Design the live conductor that leads RF power out of a matching box: 40 A rms at 13.56 MHz, up to 4 kV peak.

It runs through an insulating bush with a 12 mm bore, 45 mm long. The bush's outer face is the datum. At the bush's inner end, 45 mm in, a 1.5 mm copper strap is bolted to the conductor with one M6 screw and two 1.6 mm washers. Between the washers sits the ring terminal of a bias lead, about 0.8 mm thick. The bush has a 6 mm cross hole 25 mm in from the datum. Use it to keep the screw's torque off the insulation.

On the outside, a sprung 4 mm plug enters the conductor on its axis. It needs a socket 10 mm deep, in a contact 17 mm across whose end is 57 mm out from the datum. The plug is pushed in and pulled out at each installation, partly blind. 300 a year.

At 13.56 MHz the current keeps to the outer 18 um, so the surface matters and the core doesn't. I turn the rod from copper and plate it with 20 um of silver.

The contact end is 17 mm across and the stem 11.8 mm, which slides into the bush with 0.2 mm of play. The shoulder between them takes the plug's push against the bush, and the bolted strap takes its pull. At 40 A the whole rod loses about 3.5 W.

The inner end is tapped M6, 12 mm deep. A 12 mm screw, less strap, washers and ring terminal, engages about 6.5 mm. A 5 mm cross hole lines up with the bush's; a pin through both holds the rod while the screw is tightened. The hole starts 5.5 mm beyond the thread, so they don't meet.

The 4 mm socket opens to 9 mm in a 90 degree countersink, which guides a plug that nobody can see.

The model, in OpenSCAD:

```openscad
// Output rod. z points out of the box; the bush's outer face, the datum, is at z = BUSH_T, not at 0.

$fn = 96;
eps = 0.01;

PLAY = 0.2;
BUSH_T = 5;
BUSH_L = 40;
ROD_D = 17;
ROD_L = 62;
ROD_STEM = 12;
ROD_SOCKET = [4, 10, 9];  // hole diameter, depth, countersink diameter
ROD_TAP = 12;
TOMMY_D = 5;
TOMMY_AT = 20;
ROD_CHAMFER = 1;

module disc(d, z0, z1) {
    translate([0, 0, z0])
        cylinder(d = d, h = z1 - z0);
}

module cross_hole(d, z) {
    translate([0, 0, z])
        rotate([0, 90, 0])
            cylinder(d = d, h = ROD_D + 2, center = true);
}

// Rod and stem, with the top rim chamfered
module body() {
    stem_r = (ROD_STEM - PLAY) / 2;
    rotate_extrude()
        polygon([
            [0, -BUSH_L],
            [stem_r, -BUSH_L],
            [stem_r, BUSH_T],
            [ROD_D / 2, BUSH_T],
            [ROD_D / 2, ROD_L - ROD_CHAMFER],
            [ROD_D / 2 - ROD_CHAMFER, ROD_L],
            [0, ROD_L]
        ]);
}

// Countersunk 90 degree socket in the top end
module socket() {
    sink_r = ROD_SOCKET[2] / 2;
    disc(ROD_SOCKET[0], ROD_L - ROD_SOCKET[1], ROD_L + eps);
    translate([0, 0, ROD_L - sink_r])
        cylinder(r1 = 0, r2 = sink_r + eps, h = sink_r + eps);
}

difference() {
    body();
    socket();
    disc(6, -BUSH_L - eps, ROD_TAP - BUSH_L);
    cross_hole(TOMMY_D, TOMMY_AT - BUSH_L);  // a pin through bush and rod holds it while the strap is tightened
}
```
